A solder-wire feeder rides on the left of a robot's moving head. This part carries it. Datum: the drive wheel's axis and the feeder's mounting face; x to the right, z up.

- Feeder body on the front: x -21 to 40, z -48 to 42
- NEMA 17 motor behind: 22 mm pilot, M3 on a 31 mm square, 34 mm long
- Reel axle: M6 screw at x = 28, z = 120
- Wire sensor on the front: two M3 screws at x = 8.3, z = 59.5 and 78.5
- Head's back plate: rear face 55 mm behind the datum, M4 threads at x = 80, z = 0 and 80, reached from the rear
- Head's cover: its left face is at x = 64; keep clear
- Carries 0.8 kg at up to 20 m/s² sideways
- 150 a year

The feeder sits in front and beside the head, while its threads are at the rear, so the bracket has to step back past the cover.

One strip of 3 mm DC01 does this with two bends: a front plate, a wall at x = 57 to 60 that clears the cover by 4 mm, and a 32 mm lap on the back plate. It is laser-cut, folded and powder coated.

The front plate is 198 mm high, from the body's lower edge to above the reel's axle. The wall and lap are only 117 mm high, enough to take in both M4 screws.

The load's 16 N at about 65 mm from the lap bend the wall with 1040/175 = 6 MPa. So strength doesn't set the 3 mm; stiffness does, and the sensor's M3 threads, which find six turns in it.

The motor's pilot hole is 22.5 mm. The motor's screws pass through body and bracket together.

The model, in CadQuery:

```python
"""Feeder bracket."""

import cadquery as cq

CLEAR = {3: 3.4, 4: 4.5, 5: 5.5, 6: 6.6, 12: 13}  # ISO 273 clearance holes


def grid(across, along):
    return [(a, b) for a in across for b in along]


def both(size, middle=0):
    return (middle - size, middle + size)


TOOL_Y = 330
NEMA_17_PITCH, NEMA_17_PILOT = 31, 22
SWITCH_PITCH = 19
POST_Y = 465
ARM_TOP = 53
HEAD_BACK = POST_Y - ARM_TOP - TOOL_Y
FEED_AT, FEED_T, FEED_X, FEED_Z = (-96, 27, 135), 3, (-22, 60), (-48, 150)
FEED_LAP, FEED_LAP_Z, FEED_SCREWS = 32, (-22, 95), grid((80,), (0, 80))
FEED_BODY = ((-21, 40), (-48, 42))
WHEEL_D = 16
WIRE_X = WHEEL_D / 2 + 0.3
REEL_AT = (28, 120)
WIRE_SENSOR_Z = 69

NEMA_17_HOLES = grid(both(NEMA_17_PITCH / 2), both(NEMA_17_PITCH / 2))
WIRE_SENSOR_SCREWS = grid((WIRE_X,), both(SWITCH_PITCH / 2, WIRE_SENSOR_Z))
FEED_BACK = HEAD_BACK - FEED_AT[1]

# bend radii of the folded sheet
INNER = FEED_T
OUTER = INNER + FEED_T

# folded sheet
bracket = (
    cq.Workplane("XY", origin=(0, 0, FEED_LAP_Z[0]))
    .moveTo(FEED_X[0], 0)
    .lineTo(FEED_X[1] - OUTER, 0)
    .tangentArcPoint((OUTER, OUTER))
    .lineTo(FEED_X[1], FEED_BACK - INNER)
    .tangentArcPoint((INNER, INNER))
    .lineTo(FEED_X[1] + FEED_LAP, FEED_BACK)
    .lineTo(FEED_X[1] + FEED_LAP, FEED_BACK + FEED_T)
    .lineTo(FEED_X[1] + INNER, FEED_BACK + FEED_T)
    .tangentArcPoint((-OUTER, -OUTER))
    .lineTo(FEED_X[1] - FEED_T, FEED_T + INNER)
    .tangentArcPoint((-INNER, -INNER))
    .lineTo(FEED_X[0], FEED_T)
    .close()
    .extrude(FEED_LAP_Z[1] - FEED_LAP_Z[0])
)

# motor and reel plate
plate = cq.Workplane("XY", origin=(FEED_X[0], 0, FEED_Z[0])).box(
    FEED_BODY[0][1] - FEED_X[0], FEED_T, FEED_Z[1] - FEED_Z[0], centered=False
)
bracket = bracket.union(plate)

# holes in the plate
bracket = (
    bracket.copyWorkplane(cq.Workplane("XZ"))
    .pushPoints([(0, 0)])
    .circle((NEMA_17_PILOT + 0.5) / 2)  # NEMA 17
    .pushPoints(NEMA_17_HOLES)
    .circle(CLEAR[3] / 2)
    .pushPoints([REEL_AT])
    .circle(CLEAR[6] / 2)
    .pushPoints(WIRE_SENSOR_SCREWS)
    .circle(3 / 2)  # tapped M3
    .cutBlind(-FEED_T)
)

# screw holes in the lap
bracket = (
    bracket.copyWorkplane(cq.Workplane("XZ", origin=(0, FEED_BACK, 0)))
    .pushPoints(FEED_SCREWS)
    .circle(CLEAR[4] / 2)
    .cutBlind(-FEED_T)
)

result = bracket
```
